- Closes the magnetic circuit of a mains transformer over an E-shaped core of 0.5 mm sheets, after the coil has been lowered on.
- Datum: middle of the E's upper faces, which lie in one plane.
- The E's centre leg spans x = ±16, its outer legs x = 32 to 48 on both sides. All are 54 mm deep along y and hold 104 sheets.
- The flux peaks at 2.3 mWb in the centre leg at 50 Hz, and half goes to each side. Keep it below 1.4 T.
- It is joined to the E along the outer faces at x = ±48. Nothing may stand proud of those faces.
- An earth contact is brazed on top, on bare steel.
- The unit is lifted by this piece: 31 N.
- Dry cabinet, 40 °C. 20,000 are needed a year.

Each half of the yoke carries 1.15 mWb. With 104 sheets of 0.5 mm, a height of 16 mm gives 832 mm² of steel and 1.38 T in the full section, just inside the limit. The piece is therefore 96 × 16 × 54 mm.

It is built from coated M400-50A sheets. The coating keeps eddy currents within each sheet. A progressive die stamps and interlocks them, so the stack leaves the press as one piece. The cut edges on top stay bare for brazing.

At each outer joint a hollow of 2 mm radius is cut 0.4 mm deep, half of it in this piece. The weld bead lies in it and stays below the outer face. Empty, the hollow would leave the flux 15.6 mm of steel and 1.42 T, so weld with steel filler to at least 0.25 mm of its depth; that brings the joint to 1.395 T. Two such welds carry the 31 N; the centre leg only butts. The piece has no bolt holes. The usual two of 5.5 mm, 80 mm apart at mid-height, would each lie where the flux turns down into an outer leg, and leave it only 13.8 mm of steel: 8.56 mm from the leg's inner edge at the joint to the hole, and 5.25 mm from the hole to the top. That is 718 mm² and 1.60 T, 0.2 T over the limit, and the welds leave nothing for bolts to hold.

The part in build123d (millimetres):

```python
"""I stack."""

from build123d import *

CORE_W = 96
STACK = 54
LEG, WINDOW_H = CORE_W / 6, CORE_W / 2
E_HEIGHT = LEG + WINDOW_H
WELD_R, WELD_DEPTH = 2, 0.4


def outline(*points):
    """A face within these corners, whichever way round they run."""
    face = Face(Wire.make_polygon(points))
    return face if face.normal_at().Z > 0 else Face(Wire.make_polygon(points[::-1]))


def rect(u0, v0, u1, v1):
    return outline((u0, v0), (u1, v0), (u1, v1), (u0, v1))


def lamination():
    """E and I together, with a hollow at each joint that keeps the weld under the surface."""
    with BuildSketch() as sheet:
        add(rect(0, 0, CORE_W / 2, E_HEIGHT + LEG))
        add(rect(LEG, LEG, 2 * LEG, E_HEIGHT), mode=Mode.SUBTRACT)
        # no bolt holes: they would choke the flux where it turns into the outer legs
        with Locations((CORE_W / 2 + WELD_R - WELD_DEPTH, E_HEIGHT)):
            Circle(WELD_R, mode=Mode.SUBTRACT)
        mirror(about=Plane.YZ)
    return sheet.sketch


with BuildPart() as stack:
    with BuildSketch(Plane.XZ):
        add(Pos(0, -E_HEIGHT) * lamination())
    extrude(amount=STACK / 2, both=True)
    split(bisect_by=Plane.XY, keep=Keep.TOP)

result = stack.part
```
